The housing links a robot's lower arm to its rolling forearm. Datum: elbow axis in the middle plane; x forward, y left, z up, in mm.

- Elbow reducer, right: seat y −48, pilot 135 x 12, sixteen M6 on 146, flange 159.
- Elbow motor, left: seat y 45, pilot 70, four M6 on 90.
- Roll reducer, axis along x at z 200: seat x 200, pilot 90, twelve M4 on 100. Bearing (115 x 13) and seal (120 x 12) end at x 268.
- Roll motor, from behind: seat x 160, y 52, pilot 50, four M4 on 70. A 25 cable tube follows the roll axis.
- Stop buffers: 4.2 kN on radial faces 5° and 71° above forward, radius 98, y −58.5.
- Accessory plate: z 99, four M6 on 44 x 40 about x −11.
- Homing pins: 6 mm from the lower arm, radius 98, 60° above forward, face y −68; 4 mm from the forearm, face x 268, y 0, z 133.
- Connector block, right: face y −80, two M5 at x 203, z 164 and 236.

Both gear trains run in grease; wiring enters from the right and must stay dry. Covers follow your openings. Elbow peak 412 N m; 1,000 yearly.

Two drives at right angles, two greased rooms and a dry one call for a cored casting. A356 keeps the weight off the shoulder, and sand moulds suit 1,000 a year of this shape. Flanks have 2° of draft, and machined faces 3 mm of stock.

One core forms the greased room between the elbow's seats. It is 74 mm in radius inside an 82 mm hub, which leaves 8 mm of wall. Both seats are bored on one axis, so that the motor's gear meets the reducer truly.

The other core hollows the strut and the head for wiring. There an 8 mm bulkhead carries the roll motor and shuts off the spur gears' grease; a lip seal closes it round the cable tube. The motor's four M4 holes run through into the grease, and two of the roll reducer's twelve, at y −48, break out into the wiring room beside the gears, so all six screws must go in with thread locker, which seals them. The nose is 152 mm across, leaving 16 mm round the seal seat.

The stop blocks are cast on, each 17° of arc long, so metal takes the 4.2 kN and no screw does. Openings on the right and at the rear let a fitter reach the connectors and draw out the roll motor.

The part in build123d (millimetres):

```python
"""Elbow housing."""

import math
from bisect import bisect
from collections import namedtuple
from functools import cache
from itertools import accumulate
from build123d import *

def top(z, x=0, y=0):
    return Plane((x, y, z), (1, 0, 0), (0, 0, 1))


def right(y, x=0, z=0):
    return Plane((x, y, z), (1, 0, 0), (0, -1, 0))


def left(y, x=0, z=0):
    return Plane((x, y, z), (1, 0, 0), (0, 1, 0))


def front(x, y=0, z=0):
    return Plane((x, y, z), (0, 1, 0), (1, 0, 0))


def back(x, y=0, z=0):
    return Plane((x, y, z), (0, -1, 0), (-1, 0, 0))


def polar(radius, angle, x=0, y=0):
    return x + radius * math.cos(math.radians(angle)), y + radius * math.sin(math.radians(angle))


def bolt_circle(d, count, start=None):
    return [polar(d / 2, (180 / count if start is None else start) + 360 * k / count) for k in range(count)]


def grid(xs, ys, angle=0):
    return [polar(y, angle + 90, *polar(x, angle)) for x in xs for y in ys]


def corners(*points):
    """An outline is a ring of circles (x, y, r), anticlockwise, joined by tangents; r < 0 is hollow. This gives it from corners and their radii."""
    circles = []
    for k, (x, y, r) in enumerate(points):
        a, b = ((Vector(*p[:2]) - Vector(x, y)).normalized() for p in (points[k - 1], points[(k + 1) % len(points)]))
        centre = Vector(x, y) + (a + b) * (r / abs(a.cross(b).Z))
        circles.append((centre.X, centre.Y, math.copysign(r, b.cross(a).Z)))
    return circles


def oblong(x0, x1, y0, y1, r):
    return corners((x0, y0, r), (x1, y0, r), (x1, y1, r), (x0, y1, r))


def normals(outline):
    """The outward direction, in degrees, of the tangent that leaves each circle."""
    return [math.degrees(math.atan2(b[1] - a[1], b[0] - a[0]) - math.acos((a[2] - b[2]) / math.dist(a[:2], b[:2])))
            for a, b in zip(outline, outline[1:] + outline[:1])]


Cut = namedtuple("Cut", "name kind face size depth at", defaults=[[(0, 0)]])
DRAFT = 2
SLOPE = math.tan(math.radians(DRAFT))
STOCK = 3
LEAD_IN = 0.5
PRESS = 0.02  # play of the roll bearing's outer ring in its seat
O_RING, O_RING_ROOM = 3, 2.4
PITCH = {3: 0.5, 4: 0.7, 5: 0.8, 6: 1, 8: 1.25, 10: 1.5, 12: 1.75, 14: 1, 16: 2, 18: 1.5}
ARM_L = 614
ELBOW_RISE = 200
ELBOW_RANGE = (-85, 160)
OVERRUN = 2
ELBOW_HOME = 140
ARM_PIN = 6
WRIST_PIN = 4
Motor = namedtuple("Motor", "watts square flange pilot pilot_h circle screw shaft shaft_l stator brake encoder key grams rpm", defaults=[(3000, 6000)])
ELBOW_MOTOR = Motor(750, 80, 8, 70, 3, 90, 6, 19, 35, 85, 36, 26, 6, 3100)
ROLL_MOTOR = Motor(200, 60, 6, 50, 3, 70, 4, 11, 30, 50, 27, 18, 0, 1200)
Cycloid = namedtuple("Cycloid", "d flange pilot pilot_h nose carrier out rear circle screw row step bolt bore grams")
ELBOW_REDUCER = Cycloid(159, 14, 135, 12, 37, 118, 44, 21, 146, 6, 32, 23, 10, 22, 6300)
Wave = namedtuple("Wave", "d flange pilot pilot_h output out circle out_circle out_count screw shaft shaft_l hollow grams")
ROLL_REDUCER = Wave(110, 22, 90, 12, 84, 40, 100, 75, 12, 4, 38, 29, 29, 2000)


def motor_holes(motor):
    return bolt_circle(motor.circle, 4)


def case_holes(reducer):
    return bolt_circle(reducer.circle, 16 if isinstance(reducer, Cycloid) else 12)


def reducer_seat(face, reducer):
    return [Cut("reducer seat", "seat", face, reducer.pilot, reducer.pilot_h + O_RING_ROOM),
            Cut("reducer screws", "tap", face, reducer.screw, 2 * reducer.screw + 2, case_holes(reducer))]


def motor_seat(face, motor):
    return [Cut("motor seat", "seat", face, motor.pilot, motor.pilot_h + O_RING_ROOM),
            Cut("motor screws", "tap", face, motor.screw, 2 * motor.screw, motor_holes(motor))]


def grease_port(face, at, depth):
    return [Cut("grease port", "tap", face, 8, 10, [at]), Cut("grease way", "drill", face, 5, depth, [at])]


Stop = namedtuple("Stop", "z angle r y buffer stud limits")
ELBOW_STOP = Stop(ARM_L, 255.5, 98, -58.5, 20, 6, ELBOW_RANGE)
STOP_SPAN = 22.5
BLOCK_ARC = 17
BLOCK_Y = -68
ELBOW_SIGHT = (98, 200)
STRUT, STRUT_W = [(0, 0, 82), (52, -20, 60), (240, 132, 22), (140, 160, 22), (70, 126, -30), (20, 66, 30)], 44
STRUT_ROOM = corners((100, -40, 8), (235, 110, 8), (180, 116, 8), (176, 160, 8), (125, 160, 8), (106, 88, 20), (52, 80, 8), (88, 30, 60))
HEAD_REAR, NOSE_X, NOSE_R = 80, 268, 76
HEAD = [(HEAD_REAR - STOCK, 149, 251, -98, 60, 5, 0), (122, 127, 273, -98, 68, 4, 0), (185, 124, 276, -96, 72, 3.4, 0),
        (238, 124, 276, -NOSE_R, NOSE_R, 2, 0), (NOSE_X + STOCK, 124, 276, -NOSE_R, NOSE_R, 2, 0)]
HEAD_ROOM = [(94, 152, 248, -89, 54, 5, 0), (125, 136, 264, -89, 59, 4, 0), (188, 134, 266, -87, 62, 3.4, 0)]
HEAD_MOUTH = oblong(-86, 46, -37, 37, 12)
REAR_FACE, REAR_SCREWS = back(HEAD_REAR, 0, ELBOW_RISE), grid((-58, 20), (-43.5, 43.5))
SIDE_COVER = corners((62, 134, 9), (102, 93, 9), (131, 121, 20), (243, 124, 34), (243, 275, 34), (96, 275, 38), (92, 164, 30))
SIDE_FACE, SIDE_WINDOW = right(-80), oblong(116, 184, 146, 251, 18)
SIDE_SCREWS = [(230, 222), (230, 180), (176, 135), (140, 262), (106, 190)]
ELBOW_JUNCTION, JUNCTION_SCREWS = right(-80, 203, 200).rotated((0, 90, 0)), [(-36, 0), (36, 0)]
SHELF, SHELF_FACE, SHELF_SCREWS = oblong(-46, 24, 30, 102, 6), top(99, -11), grid((-22, 22), (-20, 20))
ELBOW_SEAT, ELBOW_MOTOR_SEAT, ELBOW_VENT = right(-48), left(45), (0, -48)
ELBOW_BELLY_R = STRUT[0][2] - 8  # the greased room between the two seats
STRUT_SLANT = normals(STRUT)[1]
BREATHER = Plane(right(0, *STRUT[1][:2]).rotated((0, -STRUT_SLANT, 0)).location * front(STRUT[1][2], 44).location)
GROMMET_FACE = left(STRUT_W, 135, 55)
ROLL_MODULE, ROLL_TEETH = 1, (40, 64)
ROLL_SEAT, NOSE = front(200, 0, ELBOW_RISE), front(NOSE_X, 0, ELBOW_RISE)
ROLL_MOTOR_SEAT, BULKHEAD_T = back(160, ROLL_MODULE * sum(ROLL_TEETH) / 2, ELBOW_RISE), 8
ROLL_BEARING, ROLL_SEAL = (90, 115, 13), (95, 120, 12)  # 6818 and DIN 3760
GEAR_CASE, GEAR_ROOM = oblong(-49, 100, -67, 85, 4), oblong(-41, 79, -58, 58, 30)  # the spur pair's greased room in front of the bulkhead
TUBE_SEAL_SEAT, TUBE_SEAL = back(ROLL_MOTOR_SEAT.origin.X, 0, ELBOW_RISE), (25, 35, 5)
ROLL_PORTS, ROLL_INLET, ROLL_VENT = left(92, 178, ELBOW_RISE), (0, 14), (0, -20)
ROLL_PIN = [(0, -67)]
FLOAT = 1
HOUSING_CUTS = [Cut("side face", "face", SIDE_FACE, oblong(58, 248, 88, 280, 5), STOCK + 1),
                Cut("side screws", "tap", SIDE_FACE, 5, 10, SIDE_SCREWS),
                Cut("junction screws", "tap", ELBOW_JUNCTION, 5, 10, JUNCTION_SCREWS),
                Cut("reducer face", "spot", ELBOW_SEAT, ELBOW_REDUCER.d + 6, STOCK + 1),
                *reducer_seat(ELBOW_SEAT, ELBOW_REDUCER),
                Cut("elbow homing pin", "ream", right(BLOCK_Y), ARM_PIN, 10, [polar(ELBOW_SIGHT[0], ELBOW_SIGHT[1] - ELBOW_HOME)]),
                Cut("motor face", "spot", ELBOW_MOTOR_SEAT, 124, STOCK + 1),
                *motor_seat(ELBOW_MOTOR_SEAT, ELBOW_MOTOR),
                *grease_port(ELBOW_MOTOR_SEAT, ELBOW_VENT, 26),
                Cut("lead way", "drill", GROMMET_FACE, 22, 10),
                Cut("port faces", "spot", ROLL_PORTS, 16, 6, [ROLL_INLET, ROLL_VENT]),
                Cut("roll grease inlet and vent", "tap", ROLL_PORTS, 8, 16, [ROLL_INLET, ROLL_VENT]),
                Cut("nose", "face", NOSE, oblong(-82, 82, -82, 82, 5), STOCK + 1),
                Cut("reducer room", "bore", NOSE, ROLL_REDUCER.d + 1.5, NOSE_X - ROLL_SEAT.origin.X),
                Cut("seal seat", "seat", NOSE, ROLL_SEAL[1], ROLL_SEAL[2]),
                Cut("bearing seat", "seat", NOSE.offset(-ROLL_SEAL[2]), ROLL_BEARING[1] + PRESS, ROLL_BEARING[2] + 2 * FLOAT),
                Cut("roll reducer seat", "seat", ROLL_SEAT, ROLL_REDUCER.pilot, ROLL_REDUCER.pilot_h + 1),
                Cut("roll reducer screws", "tap", ROLL_SEAT, 4, 14, case_holes(ROLL_REDUCER)),
                Cut("roll homing pin", "ream", NOSE, WRIST_PIN, 8, ROLL_PIN),
                Cut("rear face", "pocket", REAR_FACE, oblong(-104, 66, -54, 56, 12), STOCK + 6),
                Cut("rear screws", "tap", REAR_FACE, 4, 8, REAR_SCREWS),
                Cut("roll motor face", "pocket", ROLL_MOTOR_SEAT, oblong(-32, 74, -32, 32, 10), STOCK + 1),
                Cut("roll motor seat", "seat", ROLL_MOTOR_SEAT, ROLL_MOTOR.pilot, ROLL_MOTOR.pilot_h + O_RING_ROOM),
                Cut("pinion way", "bore", ROLL_MOTOR_SEAT, ROLL_MOTOR.pilot - 2 * O_RING, BULKHEAD_T + 1),
                Cut("tube seal seat", "seat", TUBE_SEAL_SEAT, *TUBE_SEAL[1:]),
                Cut("tube way", "bore", TUBE_SEAL_SEAT, TUBE_SEAL[0] + 4, BULKHEAD_T + 1),
                Cut("shaft room", "spot", ROLL_MOTOR_SEAT.offset(-ROLL_MOTOR.shaft_l - 2), 17, 7),
                Cut("roll motor screws", "tap", ROLL_MOTOR_SEAT, 4, BULKHEAD_T + 2, motor_holes(ROLL_MOTOR))]
SHELF_CUTS = [Cut("shelf", "pocket", SHELF_FACE, oblong(-42, 42, -40, 40, 10), STOCK + 1), Cut("shelf screws", "tap", SHELF_FACE, 6, 12, SHELF_SCREWS)]
BREATHER_CUTS = [Cut("breather", "tap", BREATHER, 8, 15)]


def sleeve(bore, d, z0, z1):
    return [(bore / 2, z0), (d / 2, z0), (d / 2, z1), (bore / 2, z1)]


def arcs(outline):
    """Each circle of an outline with the direction where its arc starts, and its sweep."""
    ways = normals(outline)
    return [(x, y, r, ways[k - 1], (ways[k] - ways[k - 1]) % math.copysign(360, r)) for k, (x, y, r) in enumerate(outline)]


def sketch(outline, inset=0):
    spans = [[polar(r - inset, start + sweep * f, x, y) for f in (0, 0.5, 1)] for x, y, r, start, sweep in arcs(outline)]
    with BuildSketch() as flat:
        with BuildLine():
            for k, span in enumerate(spans):
                Line(spans[k - 1][2], span[0])
                ThreePointArc(*span)
        make_face()
    return flat.face()


def blended(points):
    """Lines and arcs through points (u, v), or (u, v, radius) where the corner is blended."""
    edges, here = [], Vector(*points[0])
    for before, point, after in zip(points, points[1:], points[2:] + [None]):
        corner = Vector(*point[:2])
        if len(point) == 2:
            edges.append(Edge.make_line(here, corner))
            here = corner
            continue
        a, b = ((Vector(*p[:2]) - corner).normalized() for p in (before, after))
        reach = point[2] / math.tan(math.radians(a.get_angle(b)) / 2)
        edges += [Edge.make_line(here, corner + a * reach), Edge.make_tangent_arc(corner + a * reach, -a, corner + b * reach)]
        here = corner + b * reach
    return edges


def drafted(low, parting, high, r_low=0, r_high=0, inset=0):
    """The flank (inset, height) of a cast body: widest at its parting, with an edge radius at each end."""
    def half(end, r):
        lean = inset + SLOPE * abs(end - parting)
        return [] if end == parting else [(lean, end, r), (lean + r, end)] if r else [(lean, end)]
    return half(low, r_low)[::-1] + [(inset, parting)] + half(high, r_high)


def slab(outline, flank, plane=Plane.XY):
    """A flank swept round an outline, closed at both ends."""
    faces, ring = [Pos(0, 0, height) * sketch(outline, inset) for inset, height in (flank[0], flank[-1])], arcs(outline)
    for (x, y, r, start, sweep), (x1, y1, r1, way, _) in zip(ring, ring[1:] + ring[:1]):
        enter, leave = (Plane(polar(r, a, x, y), polar(-1, a), polar(1, a + 90)) for a in (start, way))
        for edge in blended(flank):
            faces.append(Face.revolve(enter * edge, abs(sweep), Axis((x, y, 0), (0, 0, sweep))))
            faces.append(Face.extrude(leave * edge, Vector(polar(r1, way, x1, y1)) - leave.origin))
    return plane * Solid(Shell(faces)).fix()


def drum(points, plane=Plane.XY):
    """A body of revolution about a plane's normal, through points (r, z) or (r, z, blend radius)."""
    return plane * Solid.revolve(Plane.XZ * Face(Wire(blended(points + points[:1]))), 360, Axis.Z)


def boss(r, height, plane, blend=2):
    """A drafted round pad, of radius r at its top."""
    return drum([(0, 0), (r + SLOPE * height, 0), (r, height, blend), (0, height)], plane)


def places(face, points):
    return [face.location * Pos(*point) for point in points]


def pilot_drill(cut):
    """Diameter and full depth of the drill that makes a hole, or goes before its tap or reamer."""
    if cut.kind == "tap":
        return round(cut.size - PITCH[cut.size], 1), cut.depth + 2 * PITCH[cut.size]
    return (round(cut.size - 0.2, 1) if cut.size < 13 else math.floor(cut.size) - 0.25, cut.depth + 1) if cut.kind == "ream" else (cut.size, cut.depth)


def hole_profile(cut):
    r = cut.size / 2
    if cut.kind == "spot":
        return sleeve(0, cut.size, 0, cut.depth)
    if cut.kind == "bore":
        return sleeve(0, cut.size, -cut.depth, 0)
    if cut.kind == "seat":
        return [(0, -cut.depth), (r, -cut.depth), (r, -LEAD_IN), (r + LEAD_IN, 0), (0, 0)]
    d, depth = pilot_drill(cut)
    step = [] if cut.kind == "drill" else [(d / 2, -cut.depth), (r, -cut.depth)]
    return [(0, -depth - 0.3 * d), (d / 2, -depth), *step, (r, 0), (0, 0)]


def machine(cuts):
    for cut in cuts:
        if cut.kind in ("face", "pocket"):
            extrude(cut.face * sketch(cut.size), cut.depth, cut.face.z_dir, mode=Mode.SUBTRACT)
        elif cut.kind == "slot":
            extrude(cut.face * sketch(cut.size), cut.depth, -cut.face.z_dir, mode=Mode.SUBTRACT)
        else:
            add([place * drum(hole_profile(cut)) for place in places(cut.face, cut.at)], mode=Mode.SUBTRACT)


def section(x, y0, y1, z0, z1, n, mid):
    """A link's outline across X: y0 to y1 wide at its parting mid, z0 to z1 high. n (above, below): 2 is an ellipse, 6 nearly square."""
    y, half, edges = (y0 + y1) / 2, (y1 - y0) / 2, []
    for high, power in zip((z1 - mid, z0 - mid), n):
        lean = min(SLOPE * abs(high), 0.6 * half)
        turns = [k * math.pi / 400 for k in range(401)]
        rise = [abs(math.sin(t)) ** (2 / power) if 0 < k < 400 else 0 for k, t in enumerate(turns)]
        fine = [Vector(x, y + (half - lean * r) * math.copysign(abs(math.cos(t)) ** (2 / power), math.cos(t)), mid + high * r) for t, r in zip(turns, rise)]
        run = [0, *accumulate((b - a).length for a, b in zip(fine, fine[1:]))]
        spots = [(bisect(run, s := run[-1] * k / 12) - 1, s) for k in range(1, 12)]
        points = [fine[0], *(fine[i] + (fine[i + 1] - fine[i]) * ((s - run[i]) / (run[i + 1] - run[i])) for i, s in spots), fine[-1]]
        ways = [Vector(0, -lean, way * high).normalized() * (run[-1] / 12) for way in (1, -1)]
        edges.append(Edge.make_spline(points, ways, parameters=list(range(13)), scale=False))
    return Wire(edges)


def barrel(row, depth):
    """Rows that close an end as a hub about Z."""
    x, y0, y1, z0, z1, n, mid = row
    y, out = (y0 + y1) / 2, []
    for f in (0.12, 0.2, 0.3, 0.4, 0.5, 0.6, 0.7, 0.8, 0.87, 0.93, 0.97, 0.99, 1):
        fz = 1 - (1 - f) ** 4 * 1.3
        out.append((x + depth * (1 - math.sqrt(1 - f * f)), y + (y0 - y) * f, y + (y1 - y) * f, mid + (z0 - mid) * fz, mid + (z1 - mid) * fz, n, mid))
    return out


def even(rows):
    """Rows at even steps, on curves through the given ones that never overshoot them."""
    flat = [(*r[:5], *(r[5] if isinstance(r[5], tuple) else (r[5], r[5])), r[6]) for r in rows]
    steps = [math.hypot(b[0] - a[0], max(abs(v - u) for u, v in zip(a[1:5], b[1:5]))) for a, b in zip(flat, flat[1:])]
    rates = [[(v - u) / h for u, v in zip(a, b)] for a, b, h in zip(flat, flat[1:], steps)]
    slopes = [rates[0], *([2 * p * q / (p + q) if p * q > 0 else 0 for p, q in zip(a, b)] for a, b in zip(rates, rates[1:])), rates[-1]]
    out, count = [], min(max(round(sum(steps) / 15), 12), 40)
    for i in range(count):
        s, k = i * sum(steps) / (count - 1), 0
        while k < len(steps) - 1 and s > steps[k]:
            s, k = s - steps[k], k + 1
        t, h = s / steps[k], steps[k]
        r = [(1 + 2 * t) * (1 - t) ** 2 * a + t * (1 - t) ** 2 * h * p + t * t * (3 - 2 * t) * b + t * t * (t - 1) * h * q
             for a, b, p, q in zip(flat[k], flat[k + 1], slopes[k], slopes[k + 1])]
        out.append((*r[:5], (r[5], r[6]), r[7]))
    return out


def body(rows, plane, wall=0, hubs=None):
    """A smooth loft along a plane's X through rows (x, y0, y1, z0, z1, n, mid); with a wall, the room inside it."""
    rows = [(x, y0 + wall, y1 - wall, z0 + wall, z1 - wall, n, mid) for x, y0, y1, z0, z1, n, mid in rows]
    if hubs:
        rows = barrel(rows[0], hubs[0]) + rows[1:-1] + barrel(rows[-1], -hubs[1])[::-1]
    return Solid.make_loft([plane * section(*row) for row in even(rows)])


def gear_room(seat, reducer, motor, length, belly_r):
    """The greased room between a cycloidal reducer and its motor."""
    r, neck = reducer.pilot / 2 - 5, motor.pilot / 2 - 5
    belly = [(belly_r, 23 - length, 8), (belly_r, -25, 8)]
    return drum([(0, -length - 10), (neck, -length - 10), (neck, 23 - length, 3), *belly, (r, -25, 3), (r, 10), (0, 10)], seat)


def stop_blocks(stop, plane):
    """The two blocks that a lug's buffers meet, each with its face on a radius."""
    reach, inner, outer = STOP_SPAN + OVERRUN, stop.r - stop.buffer / 2, stop.r + stop.buffer / 2 + 2
    starts = (stop.angle - stop.limits[1] - reach - BLOCK_ARC, stop.angle - stop.limits[0] + reach)
    outlines = [corners(*((*polar(r, start + arc), 4) for r, arc in ((inner, 0), (outer, 0), (outer, BLOCK_ARC), (inner, BLOCK_ARC)))) for start in starts]
    return [slab(outline, drafted(-10, 0, -BLOCK_Y, 2, 2, SLOPE * stop.y), plane) for outline in outlines]


@cache
def elbow_housing_skin():
    pad = STOCK - ELBOW_SEAT.origin.Y
    with BuildPart() as skin:
        add(body(HEAD, right(0)))
        add(slab(STRUT, drafted(-STRUT_W, 0, STRUT_W, 16, 16), right(0)))
        fillet(skin.edges(Select.NEW), 10)
        add(slab(SIDE_COVER, drafted(-10, 0, STOCK - SIDE_FACE.origin.Y, 5), right(0)))
        add([boss(ELBOW_REDUCER.d / 2, pad - 10, right(-10)), boss(58, ELBOW_MOTOR_SEAT.origin.Y + STOCK - 10, left(10))])
        add(stop_blocks(ELBOW_STOP, right(0)))
        add(slab(SHELF, drafted(-33, 0, 33, 3, 3), right(0)))
    return skin.part


@cache
def elbow_housing_rooms():
    wall = ROLL_MOTOR_SEAT.origin.X
    with BuildPart() as hollow:
        add(body(HEAD_ROOM, right(0)))
        add(slab(STRUT_ROOM, drafted(8 - STRUT_W, 0, STRUT_W - 8, 6, 6), right(0)))
        add(slab(HEAD_MOUTH, drafted(-24, 10, 10), REAR_FACE))
        add(slab(SIDE_WINDOW, drafted(20, 90, 90), right(0)))
        extrude(front(wall - STOCK, 0, ELBOW_RISE) * sketch(GEAR_CASE), 40, (1, 0, 0), mode=Mode.SUBTRACT)
        extrude(front(wall + BULKHEAD_T, 0, ELBOW_RISE) * sketch(GEAR_ROOM), HEAD_ROOM[-1][0] - wall - BULKHEAD_T, (1, 0, 0))
        add([drum(sleeve(0, d, -BULKHEAD_T - 1, STOCK + 1), seat) for d, seat in ((23, TUBE_SEAL_SEAT), (38, ROLL_MOTOR_SEAT))])
        add(drum([(0, -20), (40, -20), (40, STOCK), (52, STOCK), (53, 80), (0, 80)], ROLL_SEAT))
    return hollow.part, gear_room(ELBOW_SEAT, ELBOW_REDUCER, ELBOW_MOTOR, ELBOW_MOTOR_SEAT.origin.Y - ELBOW_SEAT.origin.Y, ELBOW_BELLY_R)


with BuildPart() as housing:
    add(elbow_housing_skin())
    add(elbow_housing_rooms(), mode=Mode.SUBTRACT)
    machine(HOUSING_CUTS + SHELF_CUTS + BREATHER_CUTS)

result = housing.part
```
